- Job: close the back of a bench instrument, bring in its services and let out its heat, up to 36 W.
- Datum: the bench for heights; the middle for widths, positive to the right seen from the front.
- Base top at 36 mm, roof underside at 432. Side panels' outer faces at ±168.5, ending 5 short of the rear plane. Posts behind them have M3 threads 11.35 in from the rear plane, at heights 114, 234 and 354.
- Services (width, height): snap-in switch, body 19 x 12.7, at (-125, 400); power jack, 8 mm thread, at (-125, 368); six 3.2 mm solvent tubes in grommets for 6 mm holes, 10 apart from (-65, 400); a gas tube in the same grommet at (0, 259); a 10 mm waste union at (110, 84); a flowmeter bracket on two M3 screws at (150, 420) and (150, 385).
- Two warm motors stand inside, 50 to 90 to the left and right of the middle, at heights 165 to 250.
- 150 a year.

Everything that enters from behind meets in one sheet, so the panel comes off with its services mounted. It is 1.52 mm 5052 aluminium, laser-cut, folded and powder-coated. 

Flanges 21 mm deep wrap round the side panels and take the post screws. They also stiffen the 341 mm wide sheet. The 3 mm inner bend ends 4.5 mm in, clear of the side panels' edges. The panel is 395 mm high in a gap of 396, 0.5 short at each end, and its flanges stand 338 apart over side panels 337 wide, 0.5 clear a side. At 396 high and 340 wide it would have no play, and a powder coat of about 0.1 mm a face would make it jam. Coats on the flange and on both faces of the side panel take 0.3 of the 0.5 a side and leave 0.2; at each end 0.4 is left.

Two rows of nine upright slots, centred at heights 190 and 345, let air pass the right-hand motor; the left-hand one's temperature is to be tested. Each slot is 50 x 4 mm, narrow enough to keep fingers out; a row opens about 1,770 mm².

The switch has a 19.2 x 12.9 mm window. Tube holes are 6 mm for their grommets. The two 4.2 mm holes for the flowmeter take clinch nuts, since 1.52 mm of aluminium is too thin for a useful M3 thread.

The part in CadQuery (millimetres):

```python
"""Rear panel."""

import cadquery as cq

FRAME_T = 1.52
CLEAR = {3: 3.4, 4: 4.5, 5: 5.5}
CLINCH_HOLE = {3: 4.2, 4: 5.4}
WIDTH = 340
PLAY = 0.5  # at each side and each end, so that the panel still slides on when powder-coated
BASE_Z = 36
ROOF_Z = 432
FRAME_R, FRAME_LAP = 3, 21
POST, POST_INSET = 12.7, 5
POST_Y = POST_INSET + POST / 2
POST_SCREW_ZS = (114, 234, 354)
TUBE_GROMMET_HOLE = 6
SWITCH_AT, JACK_AT = (-125, 400), (-125, 368)
SOLVENT_HOLES, GAS_HOLE, WASTE_OUTLET = [(-65 + 10 * k, 400) for k in range(6)], (0, 259), (110, 84)
VENT_XS, VENT_ZS, VENT_L, VENT_W = [20 + 12 * k for k in range(9)], (190, 345), 50, 4
METER_BRACKET_SCREWS = [(150, 420), (150, 385)]


def block(width, depth, r):
    """A block as tall as the panel, from the flanges' free edges toward the web, with its web corners rounded."""
    return (
        cq.Workplane("XY", origin=(0, -FRAME_LAP, BASE_Z + PLAY))
        .box(width, depth, ROOF_Z - BASE_Z - 2 * PLAY, centered=(True, False, False))
        .edges("|Z and >Y")
        .fillet(r)
    )


def wrapped_panel():
    """A panel across the cabinet whose flanges lap over the side panels."""
    width = WIDTH + 2 * PLAY
    outside = block(width, FRAME_LAP, FRAME_R + FRAME_T)
    inside = block(width - 2 * FRAME_T, FRAME_LAP - FRAME_T, FRAME_R)
    screws = (
        cq.Workplane("YZ")
        .pushPoints([(-POST_Y, z) for z in POST_SCREW_ZS])
        .circle(CLEAR[3] / 2)
        .extrude(width, both=True)
    )
    return outside.cut(inside).cut(screws)


panel = wrapped_panel()
vents = (
    cq.Workplane("XZ")
    .pushPoints([(x, z) for x in VENT_XS for z in VENT_ZS])
    .slot2D(VENT_L, VENT_W, 90)
    .extrude(FRAME_T)
)
switch = cq.Workplane("XZ").center(*SWITCH_AT).rect(19.2, 12.9).extrude(FRAME_T)
panel = panel.cut(vents).cut(switch)
for d, places in (
    (TUBE_GROMMET_HOLE, SOLVENT_HOLES + [GAS_HOLE]),
    (8.2, [JACK_AT]),
    (CLINCH_HOLE[3], METER_BRACKET_SCREWS),
    (10.2, [WASTE_OUTLET]),
):
    panel = panel.cut(cq.Workplane("XZ").pushPoints(places).circle(d / 2).extrude(FRAME_T))

result = panel
```
